A toy racing car needs a rear wing that looks fast and survives being used as a handle: the car weighs up to 150 g.

Zero is midway between its two screws, on the underside, with x forward along the wing. It rests on the top edges of two upright plates, each 2.5 mm thick, centred at y ±21.4. The edges support it from x −10.2 to 7.2. Each has a slit at x 0 for a 2.3 × 7 screw from above, and a tab 4.1 mm long and 2.5 mm high centred at x −4.4.

The wing lies 36 mm above the deck and rises rearward at 8.5 degrees. A finger must reach a push button below it from behind.

The storage tray leaves 52 mm to either side and 45 mm behind zero. Classroom use, dry. We need 50,000 a year, and children fit it with one screwdriver.

The supports are two straight edges in one plane, so the wing can be a flat sheet: 2.5 mm plywood, laser-cut and left bare, as thick as the tabs are high. The tabs then end flush with its top.

Each tab enters a slot 4.2 × 2.6 mm, which takes the sideways and lengthwise pushes. One screw through a 2.4 mm hole beside it holds the wing down. The web between slot and hole is 1.1 mm.

The outline is 90.6 mm wide and 72.7 mm long, well inside the tray. Nine windows cut its weight, which sits at the top of the car, and leave bars that look like a racing wing. A solid bar crosses between the two joints, from x −9 to 4.3, and ties the uprights together. The button stays reachable because nothing hangs below the sheet.

The part in CadQuery (millimetres):

```python
"""Wing."""

import math

import cadquery as cq

PLY = 2.5
FIT = 0.1  # a slot is this much wider and longer than its tab; PLY is set to each lot of sheet as measured
SLOT_W = PLY + FIT
SIDE_Y = 21.4  # middle of each side plate
CLEAR_D = 2.4
POINT_R = 0.2  # at the sharp corners of windows
WING_TAB_X, WING_TAB_L = -4.4, 4.1
WING_HALF = [(-28, 0), (-19.7, 28.5), (-28, 37), (-28, 42.3), (-24.7, 45.3), (8.5, 45.3), (22.2, 37.3), (22.2, 27), (40, 23.3), (44.7, 0)]
WING_MIDDLE_WINDOWS = [[(-23.2, 0), (-20, 11.5), (-9, 4), (-9, 0)],
                       [(4.3, 0), (4.3, 15.5), (14.3, 0)],
                       [(16.5, 0), (16.5, 15.5), (23.3, 5), (37.7, 0)]]
WING_SIDE_WINDOWS = [[(-22.7, 40.5), (4.8, 40.5), (17.2, 34), (-15.7, 34)],
                     [(-18.3, 16.3), (-14.7, 28.5), (-9, 28.5), (-9, 10.7)],
                     [(18.7, 23.5), (36.8, 19.5), (39.2, 6), (27.3, 10)]]


def whole(half):
    """A left half that starts and ends on the middle line, with its right half; an edge that crosses that line squarely stays one edge."""
    points = half + [(x, -y) for x, y in half[-2:0:-1]]
    return [p for k, p in enumerate(points) if p[1] or points[k - 1][0] != p[0]]


def both(window):
    """A window on the left, and its twin on the right."""
    return [window, [(x, -y) for x, y in window]]


def windows(outlines):
    """Angular openings, with their needle points rounded."""
    openings = cq.Workplane("XY")
    needles = []
    for points in outlines:
        openings = openings.polyline(points).close()
        for k, p in enumerate(points):
            corner = cq.Vector(*p)
            before = cq.Vector(*points[k - 1]) - corner
            after = cq.Vector(*points[(k + 1) % len(points)]) - corner
            if math.degrees(before.getAngle(after)) < 40:
                needles.append(cq.Vector(p[0], p[1], PLY / 2))
    return (
        openings.extrude(PLY)
        .edges("|Z")
        .filter(lambda e: any((e.Center() - n).Length < 0.001 for n in needles))
        .fillet(POINT_R)
    )


wing = (
    cq.Workplane("XY")
    .polyline(whole(WING_HALF))
    .close()
    .extrude(PLY)
    .cut(windows([whole(half) for half in WING_MIDDLE_WINDOWS]))
    .cut(windows([twin for window in WING_SIDE_WINDOWS for twin in both(window)]))
)
wing = (
    wing.pushPoints([(WING_TAB_X, -SIDE_Y), (WING_TAB_X, SIDE_Y)])
    .rect(WING_TAB_L + FIT, SLOT_W)
    .cutThruAll()
)
wing = wing.pushPoints([(0, -SIDE_Y), (0, SIDE_Y)]).circle(CLEAR_D / 2).cutThruAll()

result = wing
```
